Keep cut grass off the belts under a mower deck. Datum is the crankshaft's axis at the deck's underside, x right as seen from the front, y rearward. Pulleys are 146 mm across at the centre, 131 at (195, 119) and (−195, −119), and 86 at (0, 300). The last can move 18 mm rearward. The lowest pulley rim is 57 mm down; knife bolts sweep past 68 mm down.

Rotor hubs, 40 mm thick, pass through below the two outer pulleys, and in use stand from 6 mm inward to 27 mm outward along y. Each carries a disc against grass, 124 mm across, whose top turns 67 mm down, and its knife carrier below that. A clutch needs an opening 132 mm wide, from 78 mm ahead of the centre to 93 behind, turned 31.4 degrees from x toward y, closed by a welded 2 mm pan. M8 threaded posts end 63 mm down at (−112, 60), (85, 225), (115, −33) and (−20, −115). Mechanics must remove it and hose it out. 400 a year.

Between the pulleys and the knife bolts there are only 11 mm, so the floor must be thin and flat. It is 2 mm DC01, bolted up against the four posts. That leaves about 6 mm under the lowest pulley, 3 mm over the bolts and only 2 mm over the hubs' discs.

The floor is a six-sided blank round the pulleys. Five sides are folded up, end 1 mm short of the deck and stiffen the floor. The sixth, 140 mm wide at the rear, stays open, so that water and grass can be flushed out.

Each hub passes a 46 mm wide slot, 3 mm clear on either side. The slot is only as long as a running belt's adjustment needs, to let in less grass. Its far end is never more than 56 mm from the hub's axis, so the disc, which reaches 62 mm, always covers it. The slots are closed, so both rotors must be unbolted before the guard comes off.

Laser and press brake make it without tooling. The clutch's pan has the same thickness and is stitch-welded under the opening, so both come off together.

The model, in CadQuery:

```python
"""Belt guard. A pan that keeps the grass off the belts; it is open toward the deck's rear wall, where it is hosed out.

The origin is on the crankshaft's axis at the floor's underside, 65 below the deck's underside; z points up.
"""

import math
import cadquery as cq

SIDES = {1: "right", -1: "left"}
BEND_R = {1.5: 2, 2: 2, 3: 3, 4: 4}  # inside radius by sheet thickness
CLEAR = {3: 3.4, 4: 4.5, 5: 5.5, 6: 6.6, 8: 9, 10: 11, 12: 13}  # ISO 273 holes
ROTOR_X = 195
ROTOR_STAGGER = 119
ROTOR_TRAVEL = (-30, 27)
CLUTCH_SEAT = cq.Location((0, 0, 0), (0, 0, 1), math.degrees(math.atan2(ROTOR_STAGGER, ROTOR_X)))  # about the crankshaft, x toward the right rotor: its brake shoes and torque arm lie clear of the knives
PAN_HALF = 66
PAN_YS = (-78, 93)
CARRIER_PILOT = 40
GUARD_T = 2
GUARD_WALL = 60
GUARD = [(70, 368), (214, 244), (316, 76), (-215, -244), (-305, -94), (-70, 368)]  # about the crankshaft
GUARD_POSTS = [(-112, 60), (85, 225), (115, -33), (-20, -115)]


def flange(a, b, t, height, r):
    """A bend up and a plain flange with rounded corners, on the left of the line a to b."""
    way = (b - a).normalized()
    inner, outer = BEND_R[t], BEND_R[t] + t
    c = math.sqrt(0.5)
    return (
        cq.Workplane(cq.Plane(origin=a, xDir=cq.Vector(-way.y, way.x, 0), normal=way))
        .moveTo(0, 0)
        .threePointArc((outer * c, outer - outer * c), (outer, outer))
        .lineTo(outer, outer + height)
        .lineTo(inner, outer + height)
        .lineTo(inner, outer)
        .threePointArc((inner * c, outer - inner * c), (0, t))
        .close()
        .extrude((b - a).Length)
        .faces(">Z")
        .edges()
        .filter(lambda e: e.Length() < 2 * t)
        .fillet(r)
    )


part = cq.Workplane("XY").polyline(GUARD).close().extrude(GUARD_T)
for a, b in zip(GUARD, GUARD[1:]):
    a, b = cq.Vector(*a), cq.Vector(*b)
    way = (b - a).normalized()
    part = part.union(flange(a + way, b - way, GUARD_T, GUARD_WALL, 2))

clutch_opening = (
    cq.Workplane(cq.Plane(CLUTCH_SEAT))
    .center(0, sum(PAN_YS) / 2)
    .rect(2 * PAN_HALF, PAN_YS[1] - PAN_YS[0])
    .extrude(GUARD_T)
    .edges("|Z")
    .fillet(BEND_R[GUARD_T])
)
part = part.cut(clutch_opening)

travel = (-6, ROTOR_TRAVEL[1])  # only as long as a running belt needs
slot_d = CARRIER_PILOT + 6
rotor_slots = (
    cq.Workplane("XY")
    .pushPoints([(s * ROTOR_X, s * (ROTOR_STAGGER + sum(travel) / 2)) for s in SIDES])
    .slot2D(travel[1] - travel[0] + slot_d, slot_d, 90)
    .extrude(GUARD_T)
)
part = part.cut(rotor_slots)

post_holes = cq.Workplane("XY").pushPoints(GUARD_POSTS).circle(CLEAR[8] / 2).extrude(GUARD_T)
part = part.cut(post_holes)

result = part
```
